This part carries the windings of a converter's transformer and insulates them from the ferrite core, which is earthed. The innermost winding belongs to a bus of up to 435 V.

Sizes are from the coil's axis and the middle of its length:
- The core's round leg is 21.65 mm in diameter and runs right through.
- The space around it is 44.7 mm in diameter and 44.2 mm long.
- Beyond each end lies the core's back, a bar 21.75 mm thick, centred on the axis.
- The windings with their insulation build up 9 mm in radius and need 40.2 mm of length.
- Both ends of the innermost winding, sleeved and 8 mm wide side by side, must leave at the same end, past the flat side of the core's back.

The coil is wound under tension, then potted in epoxy, and may reach 120 °C. Plan for 40,000 pieces a year.

Between the core's leg and the outside of its window there are 11.5 mm of radius, and the windings take 9 of them. The bobbin has to be thin, stiff and insulating at 120 °C. Flame-retardant PBT with 30% glass does that, injection moulded.

The bore is 22.4 mm, 0.75 mm more than the leg. The tube is 25.2 mm outside, so its wall is 1.4 mm in the middle. Cheeks of 43.2 mm diameter hold the full 9 mm build and clear the core by 0.75 mm. The length of 43.7 mm leaves 0.5 mm of play. With cheeks 1.3 mm thick at the root, 41.1 mm is left for windings that need 40.2.

One cheek has a notch for the two leads, about 9 mm wide at the tube and 10 mm at the rim. It starts 12.6 mm from the axis, outside the core's back, which ends at 10.9 mm.

The mould's halves open square to the axis, as the cheeks would trap them the other way, so the cheeks thin toward their rims and the notch widens outward. A slide from each end forms the bore, which widens by half a degree a side toward both ends.

CAD program (FreeCAD, mm):

```python
"""Bobbin. Its bore widens toward both ends, and its cheeks thin toward their rims."""

import math
import FreeCAD as App
import Part
from FreeCAD import Vector

DRAFT, ROOT_R = 1, 0.6  # mouldings
BOBBIN_BORE, BOBBIN_TUBE, BOBBIN_D, BOBBIN_L, BOBBIN_CHEEK = 22.4, 25.2, 43.2, 43.7, 1.3  # ETD 59 bobbin
LEAD_OUT = 8


def tan(angle):
    return math.tan(math.radians(angle))


end, bore, rim = BOBBIN_L / 2, BOBBIN_BORE / 2, BOBBIN_D / 2
tube, cheek = BOBBIN_TUBE / 2, end - BOBBIN_CHEEK

# The root fillet touches the tube and the cheek at this distance from their corner
touch = ROOT_R * tan((90 - DRAFT) / 2)
root = cheek - touch
bulge = ROOT_R / math.hypot(ROOT_R, touch)

# The last three points are the root fillet's arc
upper = [
    Vector(bore, 0, 0),
    Vector(bore + end * tan(DRAFT / 2), 0, end),
    Vector(rim, 0, end),
    Vector(rim, 0, cheek + (rim - tube) * tan(DRAFT)),
    Vector(tube + touch * math.cos(math.radians(DRAFT)), 0, cheek + touch * math.sin(math.radians(DRAFT))),
    Vector(tube + ROOT_R - ROOT_R * bulge, 0, root + touch * bulge),
    Vector(tube, 0, root),
]
lower = [Vector(p.x, 0, -p.z) for p in upper[::-1]]

outline = Part.Wire([
    *Part.makePolygon(upper[:5]).Edges,
    Part.Arc(*upper[4:]).toShape(),
    Part.makeLine(upper[-1], lower[0]),
    Part.Arc(*lower[:3]).toShape(),
    *Part.makePolygon(lower[2:]).Edges,
])
bobbin = Part.Face(outline).revolve(Vector(0, 0, 0), Vector(0, 0, 1), 360)

# way out for the secondary, widening by 1 a side from the axis to the rim
corners = [(LEAD_OUT / 2, 0), (LEAD_OUT / 2 + 2, 2 * rim), (-LEAD_OUT / 2 - 2, 2 * rim), (-LEAD_OUT / 2, 0)]
points = [Vector(x, y, 0) for x, y in corners]
way_out = Part.Face(Part.makePolygon(points + points[:1])).extrude(Vector(0, 0, BOBBIN_L))
way_out = way_out.cut(Part.makeCylinder(tube, BOBBIN_L))

result = bobbin.cut(way_out)
Part.show(result)
```
